Between the two pulleys of a robot's track unit, the belt slides on this plate and presses it with the robot's weight: at worst 183 N on one stone under its middle. Sizes are in mm, with x from the drive axis and z outward from it: the plate lies on ledges at z 31.4, which begin 38.5 either side of the middle and have room to 44.5, and M2.5 threads wait at x 90, 200 and 298, 41.5 out on both sides; cross walls at x 36, 114 and 318 have middle notches 11.3 wide and 2.65 deep. The belt is 75 wide with 2.1 high teeth and a centre guide 6 wide and 3.5 high, and comes up from pulleys at x 0 and 365, where its land runs at a radius of 31 to 33. It works in wet grit, and 120 are needed a year.

The plate must be a smooth slide, a guide and a roof in one, so I mill it from 6061 and anodise it against wear.

It is 291 mm long, 88.6 wide and 2 thick. The belt's guide needs a groove deeper than that, so a keel 11 mm wide hangs 2.5 mm below and fits the walls' notches. The groove is 6.6 mm wide and 3 deep, with 1.6 mm under the guide and a floor of 1.5 mm.

That floor is the weakest section. With 183 N in the middle of a 77 mm span, the moment is 3,520 Nmm; over a strip as wide as the span it gives 122 MPa, under half of the yield stress.

The belt arrives lower than it runs, so both ends are ramps 11 mm long with a radius of 60, which drop by 1 mm and let the teeth ride up. The six screws stand outside the belt's edge.

The part in build123d (millimetres):

```python
"""Deck. The belt's teeth ride up its round ends and slide on it, and the belt's guide runs in its keel. It bears the unit's weight on the ground."""

from build123d import *

CLEARANCE = {2: 2.4, 2.5: 2.9, 3: 3.4, 4: 4.5, 5: 5.5, 6: 6.6}
GUIDE_W = 6
GUIDE_WAY = GUIDE_W + 0.6
DECK_FROM, DECK_TO, DECK_HALF, DECK_T, LEDGE = 33, 324, 44.3, 2, 31.4
DECK_SCREW_X, DECK_SCREW_Y = (90, 200, 298), 41.5
DECK_BEND, DECK_RAMP = 60, 11          # radius and length of a deck's ramps
DECK_GROOVE, KEEL_W, KEEL_H, KEEL_BEVEL = 3, 11, 2.5, 1
HANG = (Align.CENTER, Align.CENTER, Align.MAX)


def on_level(z, points, way=1):
    """Places at x and y on a face that looks up or down."""
    return [Pos(x, y, z) * Rot(90 - 90 * way, 0, 0) for x, y in points]


def bore(places, d, deep):
    with Locations(*places):
        Cylinder(d / 2, deep, align=HANG, mode=Mode.SUBTRACT)


DECK_SCREWS = [(x, way * DECK_SCREW_Y) for x in DECK_SCREW_X for way in (1, -1)]

top = LEDGE + DECK_T
with BuildPart() as deck:
    with BuildSketch(Plane.XY.offset(LEDGE)):
        with Locations((DECK_FROM, 0)):
            RectangleRounded(DECK_TO - DECK_FROM, 2 * DECK_HALF, 2, align=(Align.MIN, Align.CENTER))
    extrude(amount=DECK_T)
    with BuildSketch(Plane.YZ.offset(DECK_FROM)) as keel:
        with Locations((0, LEDGE)):
            Rectangle(KEEL_W, KEEL_H, align=(Align.CENTER, Align.MAX))
        chamfer(keel.vertices().group_by(Axis.Y)[0], KEEL_BEVEL)
    extrude(amount=DECK_TO - DECK_FROM)
    with Locations((DECK_FROM, 0, top)):
        Box(DECK_TO, GUIDE_WAY, DECK_GROOVE, align=(Align.MIN, Align.CENTER, Align.MAX), mode=Mode.SUBTRACT)
    for end, way in ((DECK_FROM, 1), (DECK_TO, -1)):
        with BuildSketch(Plane.XZ):
            with Locations((end + way * DECK_RAMP / 2, top)):
                Rectangle(DECK_RAMP, 2 * DECK_T)
            with Locations((end + way * DECK_RAMP, top - DECK_BEND)):
                Circle(DECK_BEND, mode=Mode.SUBTRACT)
        extrude(amount=DECK_HALF, both=True, mode=Mode.SUBTRACT)
    bore(on_level(top, DECK_SCREWS), CLEARANCE[2.5], DECK_T)

result = deck.part
```
